This is the welded bumper and sides of an indoor tow tractor's nose, 150 a year, which takes daily knocks from carts. Measured forward from the front edges of the chassis side plates, whose outer faces are 813 mm apart, and up from the floor, a safety scanner sits at 408 mm and must see 110° to each side in a plane 131 mm high; its bracket takes two M6 countersunk screws at the front, 35 mm either side of the middle and 208 mm high. Both sides need an air opening for a 120 mm fan at 154 mm forward, 708 mm high, with grille screws on a 140 mm square and, on the right, fan screws on a 105 mm square. A sloped operator panel starts 115 mm forward at 1,158 mm high, falls at 43° and takes M6 screws at (120, 1,119) and (230, 1,017); a removable cover closes the front above 300 mm, from 275 mm forward. The nose may reach 540 mm forward.

Knocks and a weld to the side plates call for plate, so the shell is one piece of 8 mm S235. It is laser-cut flat and rolled at four corners, with no seam in the bumper. The outer radius of 72 mm leaves no sharp corner, and the bowed front ends 480 mm forward.

The scanner's slot runs round the whole front, 114 to 149 mm high, and ends 223 mm forward. That is 185 mm behind the scanner, which opens about 114° to each side. A slot this long would let the blank distort in the rolls, so three bridges stay across it and are drilled out afterwards.

Below the slot an 84 mm band remains, and above it 151 mm. Alone, the lower band would start to yield at about 2 kN in its middle (8 mm plate, 813 mm between the sides), which a rolling cart can exceed. So a 6 mm plate is welded flat inside it on each side of the scanner, with its top 108 mm high, clear of the slot. The sides rise behind the cover's edge and follow the panel's slope. Panel screws get 7.5 mm holes, since a welded nose won't hold a closer position. The air openings are 115 mm across.

The model, in build123d:

```python
"""Nose shell. Bumper and both sides of the nose in one rolled plate, with the scanner's slot round its front.

X runs forward and is 1020 at the front edges of the chassis side plates, Y runs to the left from the middle, Z up from the floor.
"""

import math
from build123d import *

WIDTH = 813
LENGTH = 1500
HALF = WIDTH / 2
ROOF = 1158
SEAM_X = 1020
NOSE_T, NOSE_R, NOSE_SKIRT = 8, 72, 30
CORNER_X, FRONT_HALF = 1422, 240  # bowed front
BUMPER_TOP, CHEEK_X = 300, 1295
SLOT_X, SLOT_Z = 1243, (114, 149)
SLOPE_X, SLOPE, SLOPE_R = 1135, 43, 20
VENT_AT = (1174, 708)
VENT_HOLE = 115
VENT_PITCH = 140
FAN_PITCH = 105
SIDE_SCREWS_U, SIDE_SCREWS_DEEP = (30, 180), 25
COVER_HOLE = 7.5  # M6 with room for the weldment's tolerance
SCANNER_SCREWS = (35, 208)
CLEAR = {3: 3.4, 4: 4.5, 5: 5.5, 6: 6.6, 8: 9, 10: 11, 12: 13.5, 16: 17.5}
SUNK_HEAD = 2.24  # ISO 10642, times the thread
X, Y, Z = Vector(1, 0, 0), Vector(0, 1, 0), Vector(0, 0, 1)
BOTH = (-1, 1)
CUT = Mode.SUBTRACT
ON_END = (Align.CENTER, Align.CENTER, Align.MIN)


def seat(at, way, x=None):
    """A place at a point, with its Z along a direction."""
    return Plane(origin=at, z_dir=way, x_dir=x).location


def spot(place, x=0, y=0, z=0):
    return (place * Pos(x, y, z)).position


def grid_of(dx, dy, about=(0, 0)):
    return [(about[0] + i * dx / 2, about[1] + j * dy / 2) for i in BOTH for j in BOTH]


def at_x(x, points):
    return [(x, y, z) for y, z in points]


def at_y(y, points):
    return [(x, y, z) for x, z in points]


def outline(points, plane=Plane.XY):
    """A sketch through corners (u, v) or (u, v, radius)."""
    flat = [p[:2] for p in points]
    if sum(a[0] * b[1] - b[0] * a[1] for a, b in zip(flat, flat[1:] + flat[:1])) < 0:
        flat.reverse()
    with BuildSketch(plane) as s:
        Polygon(*flat, align=None)
        for u, v, r in (p for p in points if len(p) > 2 and p[2]):
            fillet(s.vertices().sort_by_distance((u, v, 0))[0], r)
    return s.sketch


def slot(length, width, about, plane):
    with BuildSketch(plane) as s:
        with Locations(about):
            SlotOverall(length, width)
    return s.sketch


def inset(line, by):
    """An open line of corners, moved to its left; the radii follow."""
    ways = [(Vector(*b[:2]) - Vector(*a[:2])).normalized() for a, b in zip(line, line[1:])]
    moved = []
    for p, before, after in zip(line, ways[:1] + ways, ways + ways[-1:]):
        q = Vector(*p[:2]) + Z.cross(before + after) * (by / (1 + before.dot(after)))
        moved.append((q.X, q.Y, p[2] - math.copysign(by, before.cross(after).Z) if len(p) > 2 and p[2] else 0))
    return moved


def bent(line, t, plane=Plane.XY):
    """The section of a bent sheet that lies to the left of a line of corners."""
    return outline(list(line) + inset(line, t)[::-1], plane)


def rods(spots, way, d, length, mode=Mode.ADD):
    with Locations(*[seat(p, way) for p in spots]):
        Cylinder(d / 2, length, align=ON_END, mode=mode)


def holes(spots, way, d, depth):
    rods(spots, way, d, depth, CUT)


def sunk_holes(spots, way, d, depth, sink=0):
    mouth = SUNK_HEAD * d + 2 * sink
    holes(spots, way, CLEAR[d], depth)
    with Locations(*[seat(p, way) for p in spots]):
        Cone(mouth / 2, CLEAR[d] / 2, (mouth - CLEAR[d]) / 2, align=ON_END, mode=CUT)


TAN_SLOPE = math.tan(math.radians(SLOPE))
DOWN_SLOPE = Vector(math.cos(math.radians(SLOPE)), 0, -math.sin(math.radians(SLOPE)))
PANEL_PLANE = Plane(origin=(SLOPE_X, 0, ROOF), x_dir=DOWN_SLOPE, z_dir=DOWN_SLOPE.cross(Y))
PANEL = PANEL_PLANE.location
NOSE_PLAN = [(SEAM_X, -HALF), (CORNER_X, -HALF, NOSE_R), (LENGTH, -FRONT_HALF, NOSE_R), (LENGTH, FRONT_HALF, NOSE_R), (CORNER_X, HALF, NOSE_R), (SEAM_X, HALF)]
SIDE_SCREWS = [(p.X, p.Z) for p in (spot(PANEL, u, 0, -SIDE_SCREWS_DEEP) for u in SIDE_SCREWS_U)]
SCANNER_HOLES = [(s * SCANNER_SCREWS[0], SCANNER_SCREWS[1]) for s in BOTH]

cheek_top = ROOF - (CHEEK_X - SLOPE_X) * TAN_SLOPE
with BuildPart() as p:
    extrude(bent(NOSE_PLAN, NOSE_T), ROOF)
    extrude(outline([(SEAM_X, NOSE_SKIRT), (LENGTH + 10, NOSE_SKIRT), (LENGTH + 10, BUMPER_TOP), (CHEEK_X, BUMPER_TOP, 4), (CHEEK_X, cheek_top),
                     (SLOPE_X, ROOF, SLOPE_R), (SEAM_X, ROOF)], Plane.XZ), WIDTH, both=True, mode=Mode.INTERSECT)
    extrude(slot(2 * (LENGTH - SLOT_X), SLOT_Z[1] - SLOT_Z[0], (LENGTH, sum(SLOT_Z) / 2), Plane.XZ), WIDTH, both=True, mode=CUT)
    holes(at_y(-HALF, [VENT_AT]), Y, VENT_HOLE, WIDTH)
    holes(at_y(-HALF, grid_of(VENT_PITCH, VENT_PITCH, VENT_AT)), Y, 4, WIDTH)
    holes(at_y(-HALF, grid_of(FAN_PITCH, FAN_PITCH, VENT_AT)), Y, 4, NOSE_T)
    holes(at_y(-HALF, SIDE_SCREWS), Y, COVER_HOLE, WIDTH)
    sunk_holes(at_x(LENGTH, SCANNER_HOLES), -X, 6, NOSE_T)

result = p.part
```
